- Lift-out tank under suction; takes back 10 L of dirty water. 2,000 a year.
- Datum: x outward from the robot's centre line, y rearward from its axle, z up from the well's floor.
- Well: outer wall x 175.8, front y -130.8, back y 117.8 at z 320; 0.6° narrower downward. The next tank stands at x -21.5. The well's mouth opens on to a deck at z 323. Low ribs guide the tank's foot with 0.4 mm of play, and the well's floor has a pocket for the sprue's stub, 10 mm wide and 0.8 mm deep, at (109, -8.7).
- Open lid hinges reach forward to y 106 at x 144 to 172. The closed lid lies at z 347.
- Two foam seals, 60 mm outside, 36 bore, stand up to z 6.8 and need 3 mm of squeeze. Tubes rise from them to z 308: 40 mm at (60, 6), 25 mm at (26, 70).
- A sensor reads 10 L through the front wall at x 50, z 270.
- Carrying handle: 6 mm pins at x 79, z 339; legs 244.3 apart inside, centred on y -8.7.
- Cover: 3 mm thick, on a foam gasket round the rim. Suction presses the gasket to 2.8 mm, and the cover's underside then lies at z 330.6.
- Loads: 10 kPa suction; 110 N carried.

Suction decides the walls. A flat 3 mm ABS side would draw in about 11 mm (0.02 p b⁴ / E t³ with b = 240; the formula overstates so deep a bend, but the wall is still far too soft), so each long wall has two upright flutes, 9 mm deep. Each end wall has one too, and the handle's ear stands over it.

The tank fills its room: 190 x 240 mm at the mouth, with the rear outer corner cut off to pass the hinges. Some 38,000 mm² x 263 mm gives the 10 L at the sensor. The walls taper 0.6°, which frees the moulding and follows the well.

The floor's underside lies at z 3.8 and squeezes the foam by 3 mm. Suction would lift that floor, so three ribs cross it inside. A ring below props it on the well against the water's weight. Sockets 25 mm deep take stock tubes, cemented in; moulding 300 mm tubes would need long, thin cores. A beaded rim stiffens the mouth.

CAD program (build123d, mm):

```python
"""Dirty tank, drawn in its place in the robot: x is the brief's x reversed, y is the same, and the well's floor lies at z 348.2."""

import math
from build123d import *

X, Y, Z = Vector(1, 0, 0), Vector(0, 1, 0), Vector(0, 0, 1)
SIDES = (1, -1)  # rear, front
WALL = 3  # the tank's walls and floor
DRAFT = 1
PLATE = 3
COVE, ROOT = WALL / 2, 1  # radii of a moulding's inside corners: between walls, and at ribs and thin walls
SHELF_Z = 342
SHELF_TOP = SHELF_Z + PLATE
WELL_X = 179
WELL_FRONT = -134
WELL_Z = 668
WELL_WALL = 3.2
WELL_FLOOR = SHELF_TOP + WELL_WALL
TAPER = 0.6
TANK_X, TANK_FRONT, TANK_BACK = WELL_X - WELL_WALL - 2, WELL_FRONT + WELL_WALL + 2, 111.5  # the open lid stands behind y 118
TANK_SLANT = [(TANK_X, 88, 20), (120, TANK_BACK, 20)]  # passes the hinges of the open lid
DIRTY = (-TANK_X, 16)
TANK_FLOOR = 352
TANK_TOP = 676
TANK_BEAD = 1.5
TANK_MIDDLE, FLUTES, FLUTE_W, FLUTE_DEPTH = (TANK_FRONT + TANK_BACK) / 2, (-48, 32), 28, 9  # y of the flutes that stiffen the long walls
TANK_COVER_Z = TANK_TOP + 2.8
GATE_RING = 12
BAIL_Z = 687.5
EAR_HOLE = 6.1
RIM_HALF, EAR_T, EAR_W = (TANK_BACK - TANK_FRONT) / 2 + TANK_BEAD, 4.4, 14
VACUUM_AT = (-60, 6)
RISER_AT = (-26, 70)


def cut(*tools):
    add(list(tools), mode=Mode.SUBTRACT)


def outline(corners):
    """A closed wire on XY through corners (u, v), rounded corners (u, v, radius) and curves [(u, v), ...]."""
    ends = [(Vector(c[0]), Vector(c[-1])) if isinstance(c, list) else (Vector(c[:2]),) * 2 for c in corners]
    runs = []
    for k, c in enumerate(corners):
        here = ends[k][0]
        if isinstance(c, list):
            runs.append((*ends[k], Edge.make_spline([Vector(p) for p in c])))
        elif len(c) > 2 and c[2]:
            a, b = (ends[k - 1][1] - here).normalized(), (ends[(k + 1) % len(ends)][0] - here).normalized()
            half = math.acos(a.dot(b)) / 2
            p, q = here + a * (c[2] / math.tan(half)), here + b * (c[2] / math.tan(half))
            runs.append((p, q, Edge.make_three_point_arc(p, here + (a + b).normalized() * (c[2] / math.sin(half) - c[2]), q)))
        else:
            runs.append((here, here, None))
    edges = []
    for (_, end, edge), (start, _, _) in zip(runs, runs[1:] + runs[:1]):
        edges += [edge] * (edge is not None) + ([Edge.make_line(end, start)] if (start - end).length > 1e-6 else [])
    return Wire(edges)


def inset(corners, by):
    """The same corners, moved inward."""
    points = [Vector(c[:2]) for c in corners]
    turn = math.copysign(1, sum(a.cross(b).Z for a, b in zip(points, points[1:] + points[:1])))
    moved = []
    for c, before, here, after in zip(corners, points[-1:] + points, points, points[1:] + points[:1]):
        a, b = (here - before).normalized(), (after - here).normalized()
        p = here + Z.cross(a + b) * (turn * by / (1 + a.dot(b)))
        moved.append((p.X, p.Y, *(max(r - by * turn * math.copysign(1, a.cross(b).Z), 0.2) for r in c[2:] if r)))
    return moved


def rect(u0, u1, v0, v1, radius=0):
    return [(u0, v0, radius), (u1, v0, radius), (u1, v1, radius), (u0, v1, radius)]


def centred(at, w, h, radius=2):
    return rect(at[0] - w / 2, at[0] + w / 2, at[1] - h / 2, at[1] + h / 2, radius)


def both(half):
    """A symmetric outline from its half."""
    return [*half, *((-c[0], *c[1:]) for c in half[::-1] if c[0])]


def across(axis, at):
    """The sketch plane across an axis: (y, z) on "x", (x, z) on "y", (x, y) on "z"."""
    return {"x": Plane((at, 0, 0), Y, X), "y": Plane((0, at, 0), X, -Y), "z": Plane((0, 0, at), X, Z)}[axis]


def blend(axis, *levels):
    """A ruled loft through levels (place along the axis, corners)."""
    return Solid.make_loft([across(axis, at) * outline(corners) for at, corners in levels], ruled=True)


def prism(axis, corners, start, end, draft=0):
    """An outline extruded from start to end; with draft it narrows toward the end."""
    if draft:
        return blend(axis, (start, corners), (end, inset(corners, abs(end - start) * math.tan(math.radians(draft)))))
    return Solid.extrude(across(axis, start) * Face(outline(corners)), {"x": X, "y": Y, "z": Z}[axis] * (end - start))


def rod(at, way, d, length, draft=0):
    """A cylinder from a point; with draft it narrows toward its far end."""
    plane = Plane(origin=at, z_dir=way)
    if draft:
        return Solid.make_cone(d / 2, d / 2 - length * math.tan(math.radians(draft)), length, plane)
    return Solid.make_cylinder(d / 2, length, plane)


def holes(points, way, d, reach=PLATE + 1):
    """Through holes in a wall that lies within reach of the points."""
    cut(*(rod(Vector(p) - way * reach, way, d, 2 * reach) for p in points))


def disc(d, z0, z1, at=(0, 0), draft=0):
    return rod((*at, z0), Z * (z1 - z0), d, abs(z1 - z0), draft)


def corners_of(solid, hollow=True):
    """The edges where a solid's faces meet in a sharp inside corner, or in an outside one."""
    seen, found = {}, ShapeList()
    for face in solid.faces():
        for edge in face.edges():
            normal = face.normal_at(edge @ 0.5)
            if edge in seen and normal.cross(edge % 0.5).dot(seen[edge]) * (1 if hollow else -1) > 0.5:
                found.append(edge)
            seen[edge] = normal
    return found


def coved(room, radius, axis, *levels):
    """A room that is to be cut, with the edges of its floor rounded; levels: where that lies along the axis."""
    return room.fillet(radius, room.edges().filter_by_position(axis, min(levels) - 0.01, max(levels) + 0.01))


def tapered(corners, depth, z0, z1):
    """What has this outline at the well's mouth and narrows downward, moved in by depth."""
    return blend("z", *((z, inset(corners, depth + (WELL_Z - z) * math.tan(math.radians(TAPER)))) for z in (z0, z1)))


def tank_plan(tank, flutes=(), recessed=False):
    """recessed: a flute in each end wall too, over which the bail's ear stands."""
    outer, inner = tank
    side = math.copysign(1, outer)
    section = ((0, -FLUTE_W / 2, 8), (FLUTE_DEPTH, 8 - FLUTE_W / 2, 2), (FLUTE_DEPTH, FLUTE_W / 2 - 8, 2), (0, FLUTE_W / 2, 8))
    flute = lambda x, inward: [(x + inward * deep, y + v, r) for y in flutes for deep, v, r in section]
    recess = lambda y, inward: [(sum(tank) / 2 + side * u, y + inward * deep, r) for deep, u, r in section if recessed]
    return [(inner, TANK_FRONT, 16), *recess(TANK_FRONT, 1), (outer, TANK_FRONT, 23), *flute(outer, -side), *((side * x, y, r) for x, y, r in TANK_SLANT),
            *recess(TANK_BACK, -1)[::-1], (inner, TANK_BACK, 16), *flute(inner, side)[::-1]]


VACUUM_PIPE_D, RISER_D, PIPE_WALL, SOCKET_L = 40, 25, 2, 25  # stock tube, cemented into the dirty tank's floor
STANDPIPES, STANDPIPE_FOOT = ((VACUUM_AT, VACUUM_PIPE_D), (RISER_AT, RISER_D)), TANK_FLOOR + WALL


def bail_at(tank):
    return Vector(sum(tank) / 2, TANK_MIDDLE, BAIL_Z)


def tank_foot(tank):
    return sum(tank) / 2 + math.copysign(30, tank[0]), TANK_MIDDLE


def bucket(tank, top, drilled, fittings=()):
    """What the two tanks share: fluted walls, a foot, a beaded rim and the ears for a bail. fittings: what stands on the floor."""
    walls, (x, y, z), out = tank_plan(tank, FLUTES, True), bail_at(tank), math.copysign(1, tank[0])
    beaded = tapered(walls, 0, WELL_FLOOR, top - WALL).fuse(prism("z", inset(tank_plan(tank), -TANK_BEAD), top - WALL, top)).solid()
    add(beaded.fillet(ROOT, corners_of(beaded)))
    for s in SIDES:
        inside, outside = y + s * (RIM_HALF - EAR_T), y + s * (RIM_HALF - 0.05)
        ear = prism("y", [(x + u, *rest) for u, *rest in both([(EAR_W / 2, top - 1), (EAR_W / 2 - 0.4, z + EAR_W / 2, 6)])], inside, outside)
        add(ear & prism("z", rect(x - EAR_W, x + EAR_W, *sorted((inside, outside))), top - 1, z + EAR_W / 2, 0.6))
        add(prism("z", centred((x + 5 * out, y + s * (RIM_HALF + 1.5)), 2.4, 5, 0), top - WALL, TANK_COVER_Z + WALL, 0.6))  # the raised bail stands on it with its heel
    room = tapered(walls, WALL, TANK_FLOOR + WALL, top)
    room = room.cut(*fittings).solid() if fittings else room
    cut(room.fillet(COVE, corners_of(room, False).filter_by_position(Axis.Z, TANK_FLOOR, top - 1)), coved(prism("z", inset(walls, WALL + 3), WELL_FLOOR, TANK_FLOOR, DRAFT), ROOT, Axis.Z, TANK_FLOOR))
    add(disc(GATE_RING + 4, TANK_FLOOR, WELL_FLOOR, tank_foot(tank), DRAFT) - disc(GATE_RING, TANK_FLOOR, WELL_FLOOR, tank_foot(tank), -DRAFT))  # props the floor
    add(disc(6.4, TANK_FLOOR, WELL_FLOOR, tank_foot(tank), DRAFT))  # the sprue's stub, over a pocket of the well
    if drilled:
        holes([(x, y + s * (RIM_HALF - EAR_T / 2), z) for s in SIDES], Y, EAR_HOLE)


drilled = True

ribs = [prism("z", rect(*DIRTY, y - 1.3, y + 1.3), TANK_FLOOR + 1, TANK_FLOOR + 24, DRAFT) for y in (-70, VACUUM_AT[1], RISER_AT[1])]  # hold the floor on its seals against the suction
sockets = [disc(d + 2 * WALL + 0.5, TANK_FLOOR + 1, STANDPIPE_FOOT + SOCKET_L, at, 0.5) for at, d in STANDPIPES]
with BuildPart() as part:
    bucket(DIRTY, TANK_TOP, drilled, ribs + sockets)
    cut(*(disc(d + 0.02, STANDPIPE_FOOT, STANDPIPE_FOOT + SOCKET_L, at, -0.5) for at, d in STANDPIPES))
    cut(*(disc(d - 2 * PIPE_WALL, STANDPIPE_FOOT, TANK_FLOOR, at, DRAFT) for at, d in STANDPIPES))

result = part.part
```
